On each side of an ankle brace a cap covers the hinge and shows the therapist where to put the stop screw. It lies on a steel plate 2 mm thick, in a round notch of 17.5 mm radius in the front edge of a plastic shell whose wall is 3 mm. A 6 mm rivet on the hinge axis clamps it. The plate has 3.1 mm holes, all 11.5 mm from the axis: six for the screw, at 0, 130, 155, 180, 205 and 230 degrees, and two spare ones at 90 and 270. The screw has a 3 mm shank and a 5 mm head that seats on the cap and is turned by fingers. The cap must not rotate; the plates behind it take the stop's load. Home use, 4,000 a year.

A rivet is set on this cap, and a screw head is tightened on it again and again, so I make it in metal. Zinc die casting gives the rounded face and the pegs in one piece.

The disc is 33 mm across, 1 mm clear of the notch. At 3.7 mm thick it stands 0.7 mm proud of the shell's wall, so the screw's head seats above the plastic and fingers can reach it. Two pegs on the back, 1.7 mm long, enter the plate's spare holes and stop it from turning; they end short of the plate's far face.

Holes 25 degrees apart leave only 1.9 mm of metal between them and must match the plate, so the six are drilled in a jig after casting. The front edge has a 1.5 mm radius, which still leaves flat metal under the whole screw head.

Without marks the six holes look alike, though each gives the ankle another range, and a screw in the wrong one can let it be bent too far. So each has a number from 1 to 6, engraved 0.3 mm deep after drilling. The rivet's head is 10.9 mm across and the screw's begins 9 mm from the axis, which leaves 3.5 mm between them; the numbers are 2 mm high and stay in sight with the screw in. On the other side's cap they run the other way round, so that a number means the same range on both sides, and 2,000 a year are engraved each way. A cap on its proper side has the 2 toward the shin, which is checked before riveting. The instructions must list the range for each number.

CAD program (OpenSCAD, mm):

```openscad
// Dial. Cap of the hinge, whose ring of holes leads the stop screw in.

$fn = 96;
eps = 0.01;

UPRIGHT_T = 2;
DIAL_D = 33;
DIAL_T = 3.7;
DIAL_DRAFT = 3;
DIAL_RING = 11.5;
DIAL_HOLE = 3.1;
DIAL_FILLET = 1.5;
DIAL_HOLES = [0, 130, 155, 180, 205, 230];
DIAL_PEGS = [90, 270];
HINGE_HOLE = 6.2;
NUMBER_R = 7.2;  // middle of the numbers, between the rivet's head and the screw's
NUMBER_CUT = 0.3;  // their depth
NUMBER_TURN = 1;  // -1 for the other side's cap, where the numbers run the other way round

// x, y, width, height
BAR_I = [0, 0, 0.3, 2];
BAR_A = [0, 0.85, 1.2, 0.3];
BAR_G = [0, 0, 1.2, 0.3];
BAR_D = [0, -0.85, 1.2, 0.3];
BAR_F = [-0.45, 0.425, 0.3, 1.15];
BAR_B = [0.45, 0.425, 0.3, 1.15];
BAR_E = [-0.45, -0.425, 0.3, 1.15];
BAR_C = [0.45, -0.425, 0.3, 1.15];

// 1 to 6 in these bars, in the order of the holes
NUMBERS = [
    [BAR_I],
    [BAR_A, BAR_B, BAR_G, BAR_E, BAR_D],
    [BAR_A, BAR_B, BAR_G, BAR_C, BAR_D],
    [BAR_F, BAR_G, BAR_B, BAR_C],
    [BAR_A, BAR_F, BAR_G, BAR_C, BAR_D],
    [BAR_A, BAR_F, BAR_G, BAR_E, BAR_D, BAR_C]
];

lean = tan(DIAL_DRAFT);

module polar(r, angle) {
    rotate(angle) translate([r, 0, 0]) children();
}

// Drafted disc with a rounded top edge
module disc() {
    steps = 24;
    z = DIAL_T - DIAL_FILLET;
    r = DIAL_D / 2 - z * lean - DIAL_FILLET / cos(DIAL_DRAFT);
    rounding = [
        for (i = [0:steps])
            let (angle = DIAL_DRAFT + (90 - DIAL_DRAFT) * i / steps)
            [r + DIAL_FILLET * cos(angle), z + DIAL_FILLET * sin(angle)]
    ];
    rotate_extrude($fn = 192)
        polygon(concat([[0, 0], [DIAL_D / 2, 0]], rounding, [[0, DIAL_T]]));
}

// Two pegs keep it from turning.
module dial_casting() {
    peg = UPRIGHT_T - 0.3;
    difference() {
        disc();
        translate([0, 0, -eps])
            cylinder(h = DIAL_T + 2 * eps,
                     r1 = HINGE_HOLE / 2 - eps * lean,
                     r2 = HINGE_HOLE / 2 + (DIAL_T + eps) * lean);
    }
    for (at = DIAL_PEGS)
        polar(DIAL_RING, at)
            translate([0, 0, -peg])
                cylinder(h = peg + eps, r1 = DIAL_HOLE / 2 - 0.2, r2 = DIAL_HOLE / 2 - 0.1);
}

module number(bars) {
    linear_extrude(NUMBER_CUT + eps)
        for (bar = bars)
            translate([bar[0], bar[1]])
                square([bar[2], bar[3]], center = true);
}

difference() {
    dial_casting();
    for (at = DIAL_HOLES)
        polar(DIAL_RING, at)
            translate([0, 0, -eps])
                cylinder(h = DIAL_T + 2 * eps, d = DIAL_HOLE);
    // numbers, with their tops outward
    for (i = [0:len(NUMBERS) - 1])
        rotate(NUMBER_TURN * DIAL_HOLES[i] - 90)
            translate([0, NUMBER_R, DIAL_T - NUMBER_CUT])
                number(NUMBERS[i]);
}
```
